- The rigid part of a drive wheel on a small teaching robot, between a plastic shaft and a rubber tyre.
- Datum: the gearbox's outer face, measured outward along the shaft.
- Shaft: 5.4 mm across, ending at 8.5. Two flats, 3.7 apart, run over its last 7.5. Over that length the shaft tapers by 0.6 degrees a side, to 5.24 across and 3.54 between the flats at its end.
- Screw: 2.2 x 16 tapping, head 4.2 across and 1.83 high, into the shaft's end. The shaft's hole is 15.5 deep, and the thread bites only behind the flats. The head must not stand proud.
- Tyre: 8 wide, its middle at 9.5. Moulded bore 56.8, with an inward tongue 4.6 wide and 1 deep. It has to be stretched by about 2%, and must stay on without glue.
- Loads: 20 N radial, 0.08 N m.
- Pupils push it on and pull it off by hand.
- 2,000 a year.

The tyre sets the rim and the shaft sets the hub. A thin web joins them. I mould it in ABS, with side jaws for the rim's channel.

The rim is 58 across and 8 wide, 2% over the tyre's bore. The channel is 5 wide and 56 at its bottom, so the tongue drops in with 0.2 on each side and keeps the tyre from walking off. Under the channel the rim is 2 thick, like the web, so the moulding cools evenly.

Four windows between radius 12.5 and 20 leave spokes 9 wide and save plastic.

The hub is 9 across and 7.2 long. It ends 1.3 from the gearbox and sits wholly on the flats. Its socket has 0.15 play for a push by hand, a lead-in, and about 1.6 of wall. A 1.2 floor stops the shaft's end and carries the screw head. With that floor the screw bites about 7 into the shaft. The raised crown round the 6 mm recess stands 0.5 above the head.

The model, in CadQuery:

```python
"""Wheel centre. z runs outboard from the middle of the tyre, which is 9.5 from the gearbox's outer face."""

from math import radians, tan
import cadquery as cq

DRAFT = 0.6
SLOPE = tan(radians(DRAFT))
LEAD_IN = 0.3
TYRE_W = 8
RIM_D, RIM_BORE, RIM_COVE, RIM_EDGE_R = 58, 52, 1.5, 0.5
SPOKES = 4
SPOKE_W = 9
WINDOW_IN = 12.5
WINDOW_OUT = 20
CROWN_FOOT, CROWN_TOP, CROWN_H, RECESS_D = 10, 8, 1.5, 6
CHANNEL_D = 56
CHANNEL_W = 5
WEB_T, HUB_D, HUB_L, HUB_FLOOR, SOCKET_PLAY = 2, 9, 7.2, 1.2, 0.15
SHAFT_D = 5.4
SHAFT_FLATS = 3.7
SCREW_HOLE_D = 2.4
COVE_R = 0.5


def flatted(diameter, flats):
    return cq.Sketch().circle(diameter / 2).rect(flats, diameter + 1, mode="i")


side, web, lean = TYRE_W / 2, WEB_T / 2, 2 * SLOPE
flank, crown = CHANNEL_W / 2, web + CROWN_H

points = [
    (SCREW_HOLE_D / 2, -web - HUB_L), (HUB_D / 2 - HUB_L * lean, -web - HUB_L), (HUB_D / 2, crown - WEB_T),
    (CROWN_TOP - 1, crown - WEB_T), (CROWN_FOOT - 1, -web), (RIM_BORE / 2, -web), (RIM_BORE / 2 + side * lean, -side),
    (RIM_D / 2, -side), (RIM_D / 2, -flank), (CHANNEL_D / 2, -flank), (CHANNEL_D / 2, flank), (RIM_D / 2, flank), (RIM_D / 2, side),
    (RIM_BORE / 2 + side * lean, side), (RIM_BORE / 2, web), (CROWN_FOOT, web), (CROWN_TOP, crown),
    (RECESS_D / 2, crown), (RECESS_D / 2, HUB_FLOOR - web), (SCREW_HOLE_D / 2, HUB_FLOOR - web),
]
section = (
    cq.Sketch()
    .polygon(points + points[:1])
    .vertices().filter(lambda v: abs(v.X - RIM_BORE / 2) < 1e-6).fillet(RIM_COVE)
    .reset()
    .vertices().filter(lambda v: min(abs(v.X - CROWN_TOP), abs(v.X - CROWN_FOOT)) < 1e-6).fillet(RIM_COVE)
    .reset()
    .vertices().filter(lambda v: v.X > WINDOW_OUT and abs(abs(v.Y) - side) < 1e-6).fillet(RIM_EDGE_R)
    .reset()
    .vertices().filter(lambda v: min(abs(v.X - HUB_D / 2), abs(v.X - RECESS_D / 2)) < 1e-6).fillet(COVE_R)
    .reset()
)
wheel = cq.Workplane("XZ").placeSketch(section).revolve(360, (0, 0, 0), (0, 1, 0))

windows = (
    cq.Sketch()
    .circle(WINDOW_OUT)
    .circle(WINDOW_IN, mode="s")
    .parray(WINDOW_OUT, 0, 360, SPOKES)
    .rect(2 * WINDOW_OUT, SPOKE_W, mode="s")
    .reset()
)
wheel = wheel.cut(cq.Workplane("XY").placeSketch(windows).extrude(web, both=True))

socket = (
    cq.Workplane("XY", origin=(0, 0, -web - HUB_L))
    .placeSketch(flatted(SHAFT_D + SOCKET_PLAY, SHAFT_FLATS + SOCKET_PLAY))
    .extrude(HUB_L, taper=DRAFT)
)
mouth = cq.selectors.BoxSelector(
    (-SHAFT_D / 2 - 0.5, -SHAFT_D / 2 - 0.5, -web - HUB_L - 1),
    (SHAFT_D / 2 + 0.5, SHAFT_D / 2 + 0.5, -web - HUB_L + 1),
    boundingbox=True,
)
result = wheel.cut(socket).faces("<Z").edges(mouth).chamfer(LEAD_IN)
```
